- Carries the thumb's push in a pipette from the dial's spindle down to the bar that drives the pistons, and brings the return spring's lift back to that bar.
- Datum: the rod's lower end. A moulded plastic bar surrounds the first 4 mm and must not pull off.
- A fixed brass bush guides the rod from 43 to 47 mm; its bore is 3.00 mm.
- The return spring above it is 3.5 mm inside. It lifts a second bush whose top is at 94 mm, with 5.3 N at rest and 8.4 N at full stroke. A DIN 6799 clip, size 1.9 and 0.5 mm thick, is to hold that bush.
- The spindle's flat end rests on the rod at 97 mm and turns against it when the volume is set.
- Stroke 15.5 mm; thumb force up to 40 N.
- Goes through steam at 121 °C for 20 minutes.
- 20,000 a year.

The guide bush needs a straight, smooth rod that survives steam. I turn it from stainless 303, which cuts easily, and then grind it centreless to 2.97 mm. That leaves 0.03 mm of play in the 3.00 mm bush.

The length is 97 mm, from the piston bar to the spindle. Two grooves, each 0.6 mm wide and 1.9 mm across, are turned close to the ends. Plastic moulded round the lower one, 1.0 to 1.6 mm from the end, locks the bar on. The upper one takes the clip, and its upper edge at 94.5 mm holds the clip against the spring's 8.4 N.

The push is most concentrated at the top face: 40 N / 1.08 mm² = 37 MPa, low for this steel.

The top end has a 0.9 mm chamfer. It leaves a face only 1.2 mm across, so the turning spindle rubs close to the axis and adds little torque to the dial. The lower end has a 0.3 mm chamfer.

The model, in build123d:

```python
"""Piston rod."""

from build123d import *

ROD_X, ROD_D, ROD_PLAY, ROD_KEY = 57, 3, 0.03, 1.6
CLIP_X, CLIP_D, CLIP_T = 151, 1.9, 0.5  # DIN 6799
SPINDLE_X = 154


def outline(points, plane=Plane.XY):
    clockwise = sum((b[0] - a[0]) * (b[1] + a[1]) for a, b in zip(points, [*points[1:], points[0]])) > 0
    with BuildSketch(plane) as sketch:
        Polygon(*(points[::-1] if clockwise else points), align=None)
    return sketch.sketch


def turned(points, mode=Mode.ADD):
    """Revolves (radius, z) about z."""
    return revolve(outline(points, Plane.XZ), Axis.Z, mode=mode)


CUT = Mode.SUBTRACT

r, length = (ROD_D - ROD_PLAY) / 2, SPINDLE_X - ROD_X
with BuildPart() as rod:
    turned([(0, 0), (r - 0.3, 0), (r, 0.3), (r, length - 0.9), (r - 0.9, length), (0, length)])
    for z in (ROD_KEY, CLIP_X + CLIP_T - ROD_X):  # grooves for the bar and the clip
        turned([(CLIP_D / 2, z - CLIP_T - 0.1), (ROD_D, z - CLIP_T - 0.1), (ROD_D, z), (CLIP_D / 2, z)], CUT)

result = rod.part
```
